A bridge for the nose of a robot arm, holding two rotary nuts. The spline nut must line up with another one below it, and the screw nut must run parallel to both. Datum: the quill's axis, x forward, at the plate's underside.

- **Spline nut, from above, at (0, 0):** Ø66 pilot, six M5 screws on a 75 mm circle.
- **Screw nut, from below, at (−75, 0):** Ø52 pilot, six M4 on a 60 mm circle.
- **Two posts underneath, from y ±48 outward:** M6 threads at (−90, ±54.5) and (−60, ±54.5); 6 mm dowels at (−75, ±54.5) stand 8 mm up.
- **Belt guard:** a sheet behind the plate at x −114, with two holes 80 mm apart.

The housing leaves 65 mm each side at the rear, 59 at the quill and 58 ahead. The screw pushes with 1000 N at peak; the quill pushes sideways with up to 2.3 kN. 800 a year.

Both nuts must run parallel to the spline nut below, so their bores, the underside and the dowels' hole and slot are finished in one set-up from below, in a single 12 mm plate of 6061-T6. The spline nut's flange bears on the top, which is milled in the other set-up and must lie parallel to the underside within 0.02 mm.

The outline fills the housing with about 2 mm to spare, and leaves 16 mm between the two bores. The quill sits 75 mm ahead of the posts, so 2.3 kN sideways twists the joint with 170 N m. Four M6 screws at about 9 kN grip with 4 × 9000 × 0.15 × 0.056 = 300 N m. The same push also shears the joint with 575 N a screw. With the twist's 760 N, which acts mostly fore and aft, that makes about 1070 N at the worst screw, against a grip of 9000 × 0.15 = 1350 N, or 1310 N while the ball screw lifts the plate with its 1000 N. The joint holds, and the dowels only locate.

One dowel has a round hole, the other a slot 7 mm long that points at it, both 9 mm deep. The nuts' screws go into threads cut right through the plate, which saves loose nuts where no spanner fits. Two M4 threads in the rear edge hold the guard.

The part in FreeCAD (millimetres):

```python
"""Nut plate. Carries the ball screw's nut below and the upper spline nut above; its origin is on the quill's axis."""

import math
import FreeCAD as App
import Part
from FreeCAD import Vector

OUTER_LINK = 450
PITCH = {3: 0.5, 4: 0.7, 5: 0.8, 6: 1, 8: 1.25, 10: 1.5}
CLEAR = {3: 3.4, 4: 4.5, 5: 5.5, 6: 6.6, 8: 9, 10: 11}
RUN_OUT = 3  # pitches drilled beyond a blind thread
LEAD_IN = 0.5
DOWEL, DOWEL_DEPTH = 6, 9
DOWEL_PLAY = 0.5  # each way, in the slot that takes the second dowel of a pair


def circle_of(count, pcd, first=0, centre=(0, 0)):
    """Points of a bolt circle."""
    turns = [math.radians(first + 360 * k / count) for k in range(count)]
    return [(centre[0] + pcd / 2 * math.cos(t), centre[1] + pcd / 2 * math.sin(t)) for t in turns]


def both_sides(*points):
    return [(x, side * y) for x, y in points for side in (1, -1)]


PLAN_NOSE, PLAN_NOSE_CREASE, PLAN_FRONT, PLAN_REAR = 515, (506, 41), (440, 67), (0, 90)
ROD_X = 375
SPLINE_NUT, SCREW_NUT = (66, 25, 86, 7, 75, 5, 54, 8.5, 71, 44, 34), (52, 22, 68, 5, 60, 4, 40, 7.5, 44, 30, 23)
NUT_PLATE_T = 12
NUT_PLATE_IN = 9
NUT_PLATE_REAR = 336
NUT_PLATE_BOLTS, NUT_PLATE_DOWELS = both_sides((360, 54.5), (390, 54.5)), both_sides((ROD_X, 54.5))
GUARD_SCREWS = [(40, NUT_PLATE_T / 2), (-40, NUT_PLATE_T / 2)]
GUARD_THREAD = 9


def rod(d, z0, z1, at):
    """Cylinders from z0 to z1 at these points."""
    return [Part.makeCylinder(d / 2, z1 - z0, Vector(x, y, z0)) for x, y in at]


def tapped(m, depth, start, direction):
    """A blind thread from a point on the face, with its core drilled deeper."""
    return [
        Part.makeCylinder(m / 2, depth, start, direction),
        Part.makeCylinder(core(m) / 2, depth + RUN_OUT * PITCH[m], start, direction),
    ]


def core(m):
    return round(m - PITCH[m] + 0.01, 1)


def seat(d, z, depth, at=(0, 0), lead=LEAD_IN):
    """A bore with its lead-in, from the face at z; a negative depth goes down."""
    direction = Vector(0, 0, math.copysign(1, depth))
    start = Vector(at[0], at[1], z)
    cone = Part.makeCone(d / 2 + lead, d / 2, lead, start, direction)
    bore = Part.makeCylinder(d / 2, abs(depth) - lead, start + direction * lead, direction)
    return cone.fuse(bore)


def dowel_slot(pair, z, grow=0.0):
    """The slot for the second dowel of a pair; it points at the first."""
    first, second = [Vector(x, y, z) for x, y in pair]
    along = (first - second).normalize()
    r = DOWEL / 2 + grow
    side = Vector(-along.y, along.x, 0) * r
    a = second + along * DOWEL_PLAY
    b = second - along * DOWEL_PLAY
    return Part.Wire([
        Part.Arc(a - side, a + along * r, a + side).toShape(),
        Part.LineSegment(a + side, b + side).toShape(),
        Part.Arc(b + side, b - along * r, b - side).toShape(),
        Part.LineSegment(b - side, a - side).toShape(),
    ])


def dowel_seats(z, depth, pair):
    """An H7 hole that locates and an H7 slot that clocks, with their lead-ins, from the face at z; a negative depth goes down."""
    rows = [
        dowel_slot(pair, z, LEAD_IN),
        dowel_slot(pair, z + math.copysign(LEAD_IN, depth)),
        dowel_slot(pair, z + depth),
    ]
    return [seat(DOWEL, z, depth, pair[0]), Part.makeLoft(rows, True, True)]


def plan(by):
    """The outer arm's outline ahead of its tail, moved inward: a creased nose on straight, tapering sides."""
    rear, front, crease = [Vector(x, y, 0) for x, y in (PLAN_REAR, PLAN_FRONT, PLAN_NOSE_CREASE)]

    # The arc from the front to the crease is tangent to the straight side
    along = front - rear
    normal = Vector(along.y, -along.x, 0).normalize()
    chord = crease - front
    radius = chord.Length ** 2 / (2 * chord.dot(normal))
    centre = front + normal * radius
    middle = centre + ((front + crease) * 0.5 - centre).normalize() * radius

    def other(v):
        return Vector(v.x, -v.y, 0)

    outline = Part.Wire([
        Part.LineSegment(other(rear), other(front)).toShape(),
        Part.Arc(other(front), other(middle), other(crease)).toShape(),
        Part.Arc(other(crease), Vector(PLAN_NOSE, 0, 0), crease).toShape(),
        Part.Arc(crease, middle, front).toShape(),
        Part.LineSegment(front, rear).toShape(),
        Part.LineSegment(rear, other(rear)).toShape(),
    ])
    return Part.Face(outline).makeOffset2D(-by, join=2)


def nut_bolts(nut, x=0):
    return circle_of(6, nut[4], 30, (x, 0))


def from_quill(points):
    return [(x - OUTER_LINK, y) for x, y in points]


def nut_plate_blank():
    """It fills the cover's nose."""
    back = NUT_PLATE_REAR - OUTER_LINK
    blank = plan(NUT_PLATE_IN).translated(Vector(-OUTER_LINK, 0, 0)).extrude(Vector(0, 0, NUT_PLATE_T))
    blank = blank.common(Part.makeBox(300, 300, NUT_PLATE_T + 2, Vector(back, -150, -1)))
    corners = [
        e for e in blank.Edges
        if abs(e.CenterOfMass.x - back) < 0.001 and abs(e.CenterOfMass.z - NUT_PLATE_T / 2) < 0.001
    ]
    return blank.makeFillet(3, corners)


cuts = [
    seat(SPLINE_NUT[0], NUT_PLATE_T, -NUT_PLATE_T),
    seat(SCREW_NUT[0], 0, NUT_PLATE_T, (ROD_X - OUTER_LINK, 0)),
]
cuts += rod(5, 0, NUT_PLATE_T, nut_bolts(SPLINE_NUT))
cuts += rod(4, 0, NUT_PLATE_T, from_quill(nut_bolts(SCREW_NUT, ROD_X)))
cuts += rod(CLEAR[6], 0, NUT_PLATE_T, from_quill(NUT_PLATE_BOLTS))
cuts += dowel_seats(0, DOWEL_DEPTH, from_quill(NUT_PLATE_DOWELS))
for y, z in GUARD_SCREWS:
    cuts += tapped(4, GUARD_THREAD, Vector(NUT_PLATE_REAR - OUTER_LINK, y, z), Vector(1, 0, 0))

result = nut_plate_blank().cut(cuts)
Part.show(result)
```
